An open box is needed to hold the insulation under a 350 °C aluminium plate and to carry the plate. 1,000 a year; it will run at up to 200 °C. Datum: centre of the box's floor, underside.

The plate's face is at z 41. Its 160 mm square lip is 4 thick; the body below is 146 square, down to z 21. Hot, it grows 0.6 mm on each side and must stay 2 mm clear. Work slides off the face.

The plate stands on four pillars at (±63, ±63), 13 mm in diameter with 8.5 mm spigots below, which move outwards by up to 0.7 mm. One may press with 170 N. Below, 10 mm spacers support the floor at (±70, ±76), where M4 studs must point down.

Ceramic tubes of 14 mm pass at (−42, 60), (0, 60), (42, 60), (−15, 12) and (25, −8). Insulation fills the box to z 17.5; liquid landing on it must run out.

Polished 304 reflects heat back to the plate and resists solvent. The box is 1 mm sheet, laser-cut, with four bends and TIG-welded corners.

It is 169 mm square outside, so the cold lip has 3.5 mm of room and the hot one still more than 2. The walls end at z 40, 1 mm under the face, and work slides over them.

Each spigot gets a slot of 10.8 x 8.8 mm pointing at the centre. That gives 1.15 mm of travel outwards and 0.15 mm sideways, so the plate can grow but stays centred.

Clinched studs leave no screw heads under the insulation. Pillar and spacer are only 3.3 mm apart, edge to edge, which keeps the bending short; 170 N on one pillar still has to be tested. Two weep slots in each wall, 20 x 3 mm from z 17 to 20, let liquid out at the insulation's top.

The model, in CadQuery:

```python
"""Liner."""

from math import hypot
import cadquery as cq

T = 1
BEND = 2 * T  # outside radius; every bend has one thickness inside
SEAM = 0.2  # corner seams and reliefs as the brake leaves them for the welder
STUD_D = 4
FOOT_H = 10
TOP_Z = FOOT_H + 90
PLATE_T = 20
BOARD_T = 8
PILLAR_H = 20
GROWTH_SLOT = (10.8, 8.8)  # radial: the pillars follow the hot plate and keep it centred
RIM_DROP = 1  # the liner ends below the working face, so that work slides off and lies flat
LINER = 169
WEEP, WEEP_PITCH = (20, 3), 100  # what runs off the plate leaves the liner at the mica sheet that tops the insulation
PLATE_Z = TOP_Z - PLATE_T
LINER_Z = PLATE_Z - PILLAR_H - T
MICA_Z = LINER_Z + T + 2 * BOARD_T
PILLAR_R = hypot(63, 63)
STUDS = [(x, y) for x in (-70, 70) for y in (-76, 76)]
HEATER_XS = (-42, 0, 42)
HEATER_L = 100
POCKET_W = 20
LEAD_Y = (HEATER_L + POCKET_W) / 2
POCKETS = [(x, LEAD_Y) for x in HEATER_XS]
PROBE_XY = (-15, 12)
CUTOUT_XY = (25, -8)
BUSHES = [*POCKETS, PROBE_XY, CUTOUT_XY]
BUSH_HOLE = 15


half, high = LINER / 2, TOP_Z - RIM_DROP - LINER_Z
inside = BEND - T


def channel(plane):
    """Floor with two opposite walls, bent from one sheet."""
    return (
        cq.Workplane(plane)
        .moveTo(-half, high)
        .vLineTo(BEND)
        .tangentArcPoint((BEND, -BEND))
        .hLineTo(half - BEND)
        .tangentArcPoint((BEND, BEND))
        .vLineTo(high)
        .hLine(-T)
        .vLineTo(BEND)
        .tangentArcPoint((-inside, -inside))
        .hLineTo(BEND - half)
        .tangentArcPoint((-inside, inside))
        .vLineTo(high)
        .close()
        .extrude(half - BEND, both=True)
    )


# the walls run on to meet at the corners
walls = cq.Workplane("XY", origin=(0, 0, BEND))
long_walls = walls.rarray(1, LINER - T, 1, 2).box(
    LINER, T, high - BEND, centered=(True, True, False)
)
short_walls = walls.rarray(LINER - T, 1, 2, 1).box(
    T, LINER - 2 * (T + SEAM), high - BEND, centered=(True, True, False)
)
liner = channel("YZ").union(channel("XZ")).union(long_walls).union(short_walls)

for plane in ("YZ", "XZ"):
    weeps = (
        cq.Workplane(plane)
        .center(0, MICA_Z - LINER_Z + WEEP[1] / 2)
        .rarray(WEEP_PITCH, 1, 2, 1)
        .slot2D(*WEEP)
        .extrude(half, both=True)
    )
    liner = liner.cut(weeps)

growth_slots = cq.Workplane("XY").polarArray(PILLAR_R, 45, 360, 4).slot2D(*GROWTH_SLOT).extrude(T)
liner = liner.cut(growth_slots)
for places, d in ((STUDS, STUD_D), (BUSHES, BUSH_HOLE)):
    liner = liner.cut(cq.Workplane("XY").pushPoints(places).circle(d / 2).extrude(T))

result = liner
```
